Join a small servo motor to the reducer that turns a robot's tool, and centre the pair in the wrist body. Distances are in mm from the reducer's rear face.

- Reducer: recess Ø62, 5.5 deep; four M4 threads on Ø74, at 0°, 90°, 180° and 270°.
- Its input has a web 15 in front of the rear face, on which the motor's shaft end must bear.
- Motor: 60 square flange, its sides facing the M4 threads; pilot Ø50 x 3; four M5 screws on Ø70 at its corners; shaft 25 long.
- Wrist body: H7 bore of Ø84, reaching 15 behind the rear face.
- The motor's earth runs to the body through this piece.
- Motor torque 3.8 N m at its peak; the whole wrist swings.
- 300 a year.

Three centrings must share one axis, so this is a turned ring in 6061-T6, light and a good conductor. It stays bare, since a coating would break the earth path.

The shaft is 25 mm long and must end 15 mm in front of the reducer's rear face, which puts the motor's flange 10 mm behind it. That is the ring's thickness. In the Ø84 bore it leaves 5 mm behind it for the M4 heads, which are 4 mm high.

Its outside is 0.02 mm under Ø84, and a 4 mm spigot, 0.02 mm under Ø62, enters the reducer. The Ø50 bore takes the motor's pilot.

Both sets of screws go in from the motor's side. The M5 threads run the full 10 mm, two diameters in aluminium. The M4 holes lie beside the flats of the motor's flange, so their heads stay clear of it.

CAD program (build123d, mm):

```python
"""J6 motor adapter; J6 is the axis that turns the tool. The motor's flange bears on z = 0, the reducer's rear face on z = 10, and the spigot points to +z."""

from dataclasses import dataclass
from math import cos, radians, sin, tan
from build123d import *

PITCH = {3: 0.5, 4: 0.7, 5: 0.8, 6: 1, 8: 1.25, 10: 1.5, 12: 1.75, 14: 2, 25: 1.5}
CLEARANCE = {3: 3.4, 4: 4.5, 5: 5.5, 6: 6.6, 8: 9, 10: 11, 12: 13.5, 14: 15.5}  # ISO 273, medium
PLAY = 0.04
LEAD = 0.5  # lead-in chamfers


def face_at(way, level, u=0, v=0):
    """A plane that looks along way. u and v are the two other coordinates, in the order x, y, z."""
    if isinstance(way, Plane):
        return Plane(way.from_local_coords((u, v, level)), way.x_dir, way.z_dir)
    sign = 1 if way[0] == "+" else -1
    return {"X": Plane((level, u, v), (0, 1, 0), (sign, 0, 0)),
            "Y": Plane((u, level, v), (1, 0, 0), (0, sign, 0)),
            "Z": Plane((u, v, level), (1, 0, 0), (0, 0, sign))}[way[1]]


def polar(r, angle, centre=(0, 0)):
    return centre[0] + r * cos(radians(angle)), centre[1] + r * sin(radians(angle))


def circle_of(count, d, first=0, centre=(0, 0)):
    return [polar(d / 2, first + 360 * k / count, centre) for k in range(count)]


@dataclass
class Holes:
    """Holes that enter the face at level. With thread, they are tapped so deep; sink is a counterbore (d, height) above that face."""
    way: str | Plane
    level: float
    points: list
    d: float
    depth: float
    thread: float = 0
    sink: tuple = ()
    blind: bool = False
    reamed: bool = False

    @property
    def drill(self):
        return round(self.d - PITCH[self.d] + 0.001, 1) if self.thread else self.d

    def mouths(self, above=0):
        return [face_at(self.way, self.level, *p).offset(above).location for p in self.points]


def tapped(way, level, points, size, length, through=False, sink=()):
    return Holes(way, level, points, size, length if through else length + 3 * PITCH[size], length, sink, not through)


def bolted(way, level, points, size, grip, sink=()):
    return Holes(way, level, points, CLEARANCE[size], grip, sink=sink)


@dataclass
class Seat:
    """A round machined face at level, cleared to height above it. A fit is an H7 bore with a lead-in."""
    way: str | Plane
    level: float
    d: float
    height: float
    centre: tuple = (0, 0)
    fit: bool = False


@dataclass
class Land:
    """An oblong machined face at level, cleared to height above it."""
    way: str | Plane
    level: float
    size: tuple
    height: float
    centre: tuple = (0, 0)
    corner: float = 10


@dataclass
class Round:
    """A turned piece along z from 0: (diameter, z where it ends) for each step of its outside and of its bore."""
    outside: list
    inside: list = ()

    @property
    def length(self):
        return self.outside[-1][1]

    def contour(self, inner=False):
        """(r, z) along the outside or the bore, with each edge that stands out chamfered."""
        steps, out, points, z0 = (self.inside if inner else self.outside), (-1 if inner else 1), [], 0
        for k, (d, z1) in enumerate(steps):
            rise = [out * (d - steps[n][0]) / 2 if 0 <= n < len(steps) else d for n in (k - 1, k + 1)]
            a, b = (max(min(LEAD, h / 2, (z1 - z0) / 4), 0) for h in rise)
            points += [(d / 2 - out * a, z0), (d / 2, z0 + a), (d / 2, z1 - b), (d / 2 - out * b, z1)]
            z0 = z1
        return list(dict.fromkeys(points)) or [(0, 0), (0, self.length)]


@dataclass(frozen=True)
class Frame:
    """A servo motor's standard flange and shaft."""
    side: float
    diagonal: float
    flange: float
    pilot: float
    pilot_h: float
    circle: float
    screw: int
    shaft: int
    shaft_l: float
    shoulder: float
    end_screw: int

    def holes(self, centre=(0, 0)):
        return circle_of(4, self.circle, 45, centre)


FRAME_60 = Frame(60, 78, 7, 50, 3, 70, 5, 14, 25, 3.5, 5)
W25_PILOT = 62
W25_REAR_HOLES = circle_of(4, 74)
CAP_D = 84
ADAPTER_T = 10
J6_ADAPTER = Round([(CAP_D - PLAY / 2, ADAPTER_T), (W25_PILOT - PLAY / 2, ADAPTER_T + 4)], [(FRAME_60.pilot, ADAPTER_T + 4)])  # centres J6 in the body
ADAPTER_BOLTS = bolted("-Z", 0, W25_REAR_HOLES, 4, ADAPTER_T)
ADAPTER_MOTOR = tapped("-Z", 0, FRAME_60.holes(), 5, ADAPTER_T, True)


def outline(plane, points, radius=0):
    with BuildSketch(plane) as sketch:
        area = sum(a[0] * b[1] - b[0] * a[1] for a, b in zip(points, [*points[1:], points[0]]))
        Polygon(*(points if area > 0 else points[::-1]), align=None)
        if radius:
            fillet(sketch.vertices(), radius)
    return sketch.sketch


def oblong(plane, width, height, radius):
    with BuildSketch(plane) as sketch:
        RectangleRounded(width, height, radius) if radius else Rectangle(width, height)
    return sketch.sketch


def spin(points, plane=Plane.XY, mode=Mode.ADD, radius=0):
    """Revolves (r, z) points about the plane's normal."""
    return revolve(outline(Plane(plane.origin, plane.x_dir, -plane.y_dir), list(dict.fromkeys(points)), radius), Axis(plane.origin, plane.z_dir), mode=mode)


def turn(blank):
    spin(blank.contour() + blank.contour(True)[::-1])


def swarf(cut):
    """What a face, seat or pattern of holes takes away."""
    with BuildPart(mode=Mode.PRIVATE) as tool:
        if isinstance(cut, Land):
            extrude(oblong(Plane.XY, *cut.size, cut.corner), cut.height + 1)
        elif isinstance(cut, Seat):
            r, h = cut.d / 2, cut.height
            spin([(0, 0), (r, 0), *([(r, h - LEAD), (r + LEAD, h), (0, h)] if cut.fit else [(r, h + 1), (0, h + 1)])])
        else:
            r, core, full = cut.d / 2, cut.drill / 2, cut.thread or cut.depth
            mouth = [(0, cut.sink[1]), (cut.sink[0] / 2, cut.sink[1]), (cut.sink[0] / 2, 0)] if cut.sink else [(0, 0)]
            point = [(core, -full), (core, -cut.depth), (0, -cut.depth - core * tan(radians(20)))] if cut.blind else [(0, -full)]
            spin([*mouth, (r, 0), (r, -full), *point])
    return [tool.part.moved(place) for place in (cut.mouths() if isinstance(cut, Holes) else [face_at(cut.way, cut.level, *cut.centre).location])]


def machine(*cuts):
    """Takes the faces and seats, then the holes, out of the piece that is being built."""
    for kinds in ((Land, Seat), Holes):
        if tools := [tool for cut in cuts if isinstance(cut, kinds) for tool in swarf(cut)]:
            add(tools, mode=Mode.SUBTRACT)


def turned(blank, *cuts):
    with BuildPart() as piece:
        turn(blank)
        machine(*cuts)
    return piece.part


result = turned(J6_ADAPTER, ADAPTER_BOLTS, ADAPTER_MOTOR)
```
